Each hull of an inflatable boat is a tube of 278 mm inside diameter. A wall inside it has to keep one half full when the other is punctured.

What the wall must do:
- hold 0.3 bar from either side with the other side empty;
- be bonded to the tube's bore, on a band no longer than 35 mm, with a 0.1 mm glue line;
- work with a folded tape that will be glued into the corner between wall and tube, so that the joint is not peeled when the pressure reverses;
- keep clear of two valves that reach 32 mm in from the tube's outside, centred 135 mm aft and 120 mm ahead of the band's aft edge;
- roll up with the hull, and stay tight for years in damp air.

Yearly need: 20.

A flat cloth disc cannot stretch into a bulge, so pressure would load it and its rim heavily. A cone carries the pressure as plain tension, and cloth makes one from a flat sector of about 255°.

I take the hull's kind of coated fabric, 1 mm thick, with the cone at 45°. At 0.3 bar the largest tension, round its foot, is 0.03 x 139 / cos 45° = 5.9 N/mm. The cone points aft and turns over when the aft chamber is the fuller one. Either way its tip lies near the tube's axis, clear of the valves.

A 30 mm skirt, 277.8 mm across, bonds to the bore. About 26 mm of it is straight. The end force of 1,820 N over 873 mm of rim then puts 0.08 MPa in the glue.

The foot and the small flat tip are rounded to 10 mm so that the cloth is not creased. The sector runs on into the skirt, where its edge is about 1,004 mm long and the bore takes only 873 mm. Coated polyester cannot be eased by 13%, so 24 V-notches are cut into that edge first, each 25 mm deep and 5.5 mm wide. They close as the skirt is turned to the bore, and are not drawn. The 5 mm left uncut at the foot eases by about 2%, and the folded tape seals the corner behind it. The sector is closed, eased over a form and trimmed.

The part in OpenSCAD (millimetres):

```openscad
// Baffle.

$fn = 240;

HULL_R = 140;
SKIN = 1;  // polyurethane-coated polyester
BOND = 0.1;  // its glue line
LAP = 30;  // length of the skirt inside the tube
LINER_R = HULL_R - SKIN - BOND;
BAFFLE_SLOPE = 45;
BAFFLE_TIP = 15;  // radius of its flat tip
BAFFLE_ROUND = 10;  // radius of its two edges

// The full section of the cone on its skirt, inset from the cloth's outside.
// The skirt runs past LAP, to be trimmed there.
module baffle_form(inset) {
    r = LINER_R - inset;
    shoulder = inset * tan(BAFFLE_SLOPE / 2);
    tip = inset - (LINER_R - BAFFLE_TIP) / tan(BAFFLE_SLOPE);
    tip_r = r + (tip - shoulder) * tan(BAFFLE_SLOPE);
    skirt = LAP + 2 * BAFFLE_ROUND;
    edge = BAFFLE_ROUND - inset;

    offset(r = edge) offset(delta = -edge)
        polygon([
            [r, skirt], [-r, skirt], [-r, shoulder],
            [-tip_r, tip], [tip_r, tip], [r, shoulder]
        ]);
}

// The cone points toward -X
rotate([0, 90, 0])
    rotate_extrude()
        intersection() {
            difference() {
                baffle_form(0);
                baffle_form(SKIN);
            }
            // one side of the axis, up to the end of the skirt
            translate([0, -HULL_R]) square([HULL_R, HULL_R + LAP]);
        }
```
